Inside our control unit a board carrying 1,000 V stands 8 mm above an earthed metal floor. I want a barrier on that floor, in case a lead end or loose clipping bridges the gap.

Coordinates are x from the unit's rear and y from its centre. The board covers x 5 to 143 and y ±92, less the corner where x is under 30 and y under -66; a connector housing fills that corner. The floor begins at x 8.

Metal posts of 4.2 mm diameter pass through at (13,-60), (14,6), (14,85), (38,-86), (136,-85), (136,85), (88,-85) and (88,26). Keep clear of pillars that reach in to y ±96 and of the power supply from x 149.5. It must be flame-retardant. 1,000 a year.

Flame-retardant polycarbonate film, 0.5 mm thick and glued to the floor, is enough: 1,000 V across it is 2 kV/mm, well within what the material stands. It is also stiff enough to lie flat.

The film runs from x 7 to 146 and to y ±94. So it reaches 3 mm past the board's front edge and 2 mm past its sides, yet stays 2 mm from the pillars and 3.5 mm from the supply. At the rear it ends 1 mm beyond the floor's own edge. Its notched corner follows the board's and leaves the connector housing free.

A steel-rule die cuts it in one stroke, which suits round holes and rounded corners. The eight holes are 5 mm, so they drop over the posts with 0.4 mm of room all round.

CAD program (build123d, mm):

```python
"""Insulating film."""

from build123d import *

SHEET = 2
BEND_R = 2
BEND = SHEET + BEND_R
REAR_X = 2
BOARD_T = 1.6
BOARD_R = 2
BOARD_HOLE = 3.2
FILM_T = 0.5
PULSE_BOARD = (5, 143, 92)  # rear edge, front edge, half width
PULSE_NOTCH = (30, -66)  # inner corner of the room for the connector housing
PULSE_SCREWS = [(13, -60), (14, 6), (14, 85), (38, -86), (136, -85), (136, 85)]
STORE_X = 88
CLAMP_POSTS = [(STORE_X, -85), (STORE_X, 26)]


def outline(*corners):
    """A face from corners (x, y) or (x, y, radius)."""
    with BuildSketch() as face:
        with BuildLine():
            Polyline(*[corner[:2] for corner in corners], close=True)
        make_face()
        for x, y, radius in (corner for corner in corners if len(corner) == 3):
            fillet(face.vertices().sort_by_distance((x, y, 0))[0], radius)
    return face.sketch


def holes(d, places, depth=None):
    with Locations(*places):
        Hole(d / 2, depth)


CHASSIS_REAR = REAR_X + SHEET + BEND


def board_corners(size, notch=None):
    rear, front, half = size
    return [(front, -half), (front, half), (rear, half), *([(rear, notch[1]), notch, (notch[0], -half)] if notch else [(rear, -half)])]


def board(size, screws, thick=BOARD_T, d=BOARD_HOLE, notch=None):
    with BuildPart() as plate:
        with BuildSketch():
            add(outline(*[(*corner, BOARD_R) for corner in board_corners(size, notch)]))
        extrude(amount=thick)
        holes(d, screws)
    return plate.part


size = (CHASSIS_REAR - 1, PULSE_BOARD[1] + 3, PULSE_BOARD[2] + 2)

result = board(size, PULSE_SCREWS + CLAMP_POSTS, thick=FILM_T, d=5, notch=(PULSE_NOTCH[0] - 1, PULSE_NOTCH[1]))
```
